At the head of a tensile tester's column, one part must hold the ball screw's upper bearing, stop the carriage if it overruns and let the 75 kg machine be lifted by an M12 eye bolt. From the screw's axis at the column's end face, with y to the rear, the column has M8 threads at (±51, -12) and (±55, 75); the 6004 bearing, 42 × 12 mm, sits 3 to 15 mm up and must float as the screw grows; two 20 mm buffers with M6 studs must meet the carriage's top, which spans x ±40, y -24 to 29, and may pass on an estimated 14 kN from the stalled drive; the bellows' end strip takes M3 screws at (±13, -33). A cast cap, inside x ±63, y -42 to 84, fits over it with M4 screws from behind at x ±30, 10 mm up; 300 a year, indoors.

The overrun is the governing load: 14 kN upward through two buffers, held by four M8 screws. I milled the plate from 6061-T6, 125 × 125.5 × 20 mm, with the bearing's seat bored in the same part.

The buffers sit at (±29, 18), fully over the carriage. Each passes 7 kN to screws at most 26 mm further out, so 182 N m bends the middle. There the bore and the eye bolt's thread leave 71.5 mm of width: 182 000 / (71.5 × 20² / 6) = 38 MPa. Front to back the plate bends harder: the buffers' 14 kN sits 30 mm from the front screws and 57 mm from the rear ones, which makes 14 × 30 × 57 / 87 = 275 N m. Even with the bore's full 42 mm and both M6 threads taken off, 71 mm of width is left: 275 000 / (71 × 20² / 6) = 58 MPa, still far below yield.

The 42 mm bore runs plain through all 20 mm. The 12 mm bearing can therefore slide 3 mm down and 5 mm up, and the screw is never squeezed lengthwise.

The rear face touches the cap, because its screws pull there. The other three faces stand back 0.5 mm, so a slightly small casting still goes on.

The model, in FreeCAD:

```python
"""Top plate. z = 0 is the column's end face; the ball screw's axis stands at x = 0, y = 50."""

import FreeCAD as App
import Part
from FreeCAD import Vector

COLUMN_FRONT = 7
COLUMN_BACK = 135
COLUMN_Y = (COLUMN_FRONT + COLUMN_BACK) / 2
PORTS = [(side * x, y) for side in (-1, 1) for x, y in ((51, 38), (55, 125))]
CAP_HALF = 66
CAP_WALL = 3
CAP_SCREW_X = 30
TOP_T, EYE_THREAD, EYE_Y = 20, 12, 86  # under the cap a thread takes an eye bolt DIN 580, to lift the machine by
UPPER_BUFFERS = [(-29, 68), (29, 68)]
STRIP_Y = 17
STRIP_SCREW_X = 13
SCREW_Y = 50
TOP_BEARING_OD = 42
UP = Vector(0, 0, 1)
DOWN = Vector(0, 0, -1)
BACK = Vector(0, 1, 0)
PITCH = {2: 0.4, 3: 0.5, 4: 0.7, 5: 0.8, 6: 1, 8: 1.25, 10: 1.5, 12: 1.75}  # ISO 261
TAPPED = {3: 8, 4: 11, 5: 9, 6: 13, 8: 18, 10: 23}  # usual depth of a blind thread
CLEAR = {3: 3.4, 3.5: 3.9, 4: 4.5, 5: 5.5, 6: 6.6, 8: 9, 10: 11, 12: 13}  # ISO 273


def level(points, z):
    return [Vector(x, y, z) for x, y in points]


def block(x0, x1, y0, y1, z0, z1):
    return Part.makeBox(x1 - x0, y1 - y0, z1 - z0, Vector(x0, y0, z0))


def drill(shape, points, way, diameter, depth):
    """Holes at the points, into the face that looks the given way."""
    return shape.cut([Part.makeCylinder(diameter / 2, depth, p, way * -1) for p in points])


def tap(shape, points, way, thread, depth=None):
    """Blind threads, with the core hole three pitches deeper."""
    depth = depth or TAPPED[thread]
    shape = drill(shape, points, way, thread - PITCH[thread], depth + 3 * PITCH[thread])
    return drill(shape, points, way, thread, depth)


STRIP_SCREWS = [(-STRIP_SCREW_X, STRIP_Y), (STRIP_SCREW_X, STRIP_Y)]
TOP_HALF = CAP_HALF - CAP_WALL

plate = block(0.5 - TOP_HALF, TOP_HALF - 0.5, COLUMN_Y - TOP_HALF + 0.5, COLUMN_Y + TOP_HALF, 0, TOP_T)
plate = plate.makeChamfer(2, [e for e in plate.Edges if e.BoundBox.ZLength > TOP_T / 2])
plate = drill(plate, level([(0, SCREW_Y)], TOP_T), UP, TOP_BEARING_OD, TOP_T)
plate = drill(plate, level(PORTS, TOP_T), UP, CLEAR[8], TOP_T)
plate = drill(plate, level([(0, EYE_Y)], TOP_T), UP, EYE_THREAD, TOP_T)
plate = tap(plate, level(UPPER_BUFFERS, 0), DOWN, 6)
plate = tap(plate, level(STRIP_SCREWS, 0), DOWN, 3)
plate = tap(plate, [Vector(x, COLUMN_Y + TOP_HALF, TOP_T / 2) for x in (-CAP_SCREW_X, CAP_SCREW_X)], BACK, 4)

result = plate
Part.show(result)
```
